- The part closes the top of a welded outdoor cabinet, under a removable canopy. Datum: the cabinet's centre; x runs across, y from front to back.
- It lies on steel walls, door headers and folded corner posts. Their outline is 910 mm square with 90 mm cut off each corner; the posts' folds have a 4 mm outside radius.
- A sponge seal lies on it, 12 to 24 mm inside the straight edges and 23 to 35 mm inside the cut corners. It needs an unbroken seat.
- Four lifting posts stand on it at x = ±380, y = ±240 mm, each with a 20 mm spigot going down through it. Pads below, reaching inward to x = ±355 mm, hold the spigots in close 20 mm bores and take the crane's load to the walls.
- With the canopy off, a fitter must reach cable gland nuts about 365 mm to each side of the centre and 210 mm down.
- IP54, -25 to +45 °C.
- 500 a year.

This is a seat for a seal, with a large hatch that keeps clear of the seal and the lifting pads. It is a flat 3 mm galvanised sheet, laser cut. Walls, posts and headers hold its edges, so it needs no folds. It is welded to them and powder coated with the body.

- **Hatch:** 640 x 836 mm with 25 mm corner radii. At front and back it leaves a 37 mm strip. The seal ends 24 mm in, so 13 mm of metal remains inside it.
- **Sides:** these strips are 135 mm wide, because the pads reach in to 355 mm. The hatch's edge at 320 mm stays 35 mm clear of them, and an arm can still reach down and outward to the gland nuts.
- **Post holes:** 20.5 mm for 20 mm spigots. They only clear the spigots; the close bores in the pads below locate the posts, and the pads take the lift to the walls.
- **Corners:** rounded to 4 mm, like the posts' folds below.

CAD program (OpenSCAD, mm):

```openscad
// Ceiling.

$fn = 96;

WIDTH = 910;
CUT = 90; // square body with cut corners
SHEET = 2;
STOUT = 3;
HATCH = [640, 836];
EYE_X = 380;
EYE_Y = 240;
EYE_SPIGOT = 20;

eps = 0.01;

function corners(w, h) = [[-w / 2, -h / 2], [w / 2, -h / 2], [w / 2, h / 2], [-w / 2, h / 2]];

// A square with cut corners, counter-clockwise from the front left.
module octagon(width, cut) {
    a = width / 2;
    b = width / 2 - cut;
    polygon([[-b, -a], [b, -a], [a, -b], [a, b], [b, a], [-b, a], [-a, b], [-a, -b]]);
}

// Rounds the outer corners of a profile.
module fillet(r) {
    offset(r = r) offset(delta = -r) children();
}

// Round holes through the sheet.
module drill(spots, d) {
    for (spot = spots)
        translate([spot[0], spot[1], -eps])
            cylinder(d = d, h = STOUT + 2 * eps);
}

// Rectangular opening through the sheet.
module window(size, r) {
    translate([0, 0, -eps])
        linear_extrude(STOUT + 2 * eps)
            fillet(r) square(size, center = true);
}

ROOF_BOLTS = corners(2 * EYE_X, 2 * EYE_Y);

module ceiling() {
    difference() {
        linear_extrude(STOUT)
            fillet(2 * SHEET) octagon(WIDTH, CUT);
        window(HATCH, 25);
        drill(ROOF_BOLTS, EYE_SPIGOT + 0.5);
    }
}

ceiling();
```
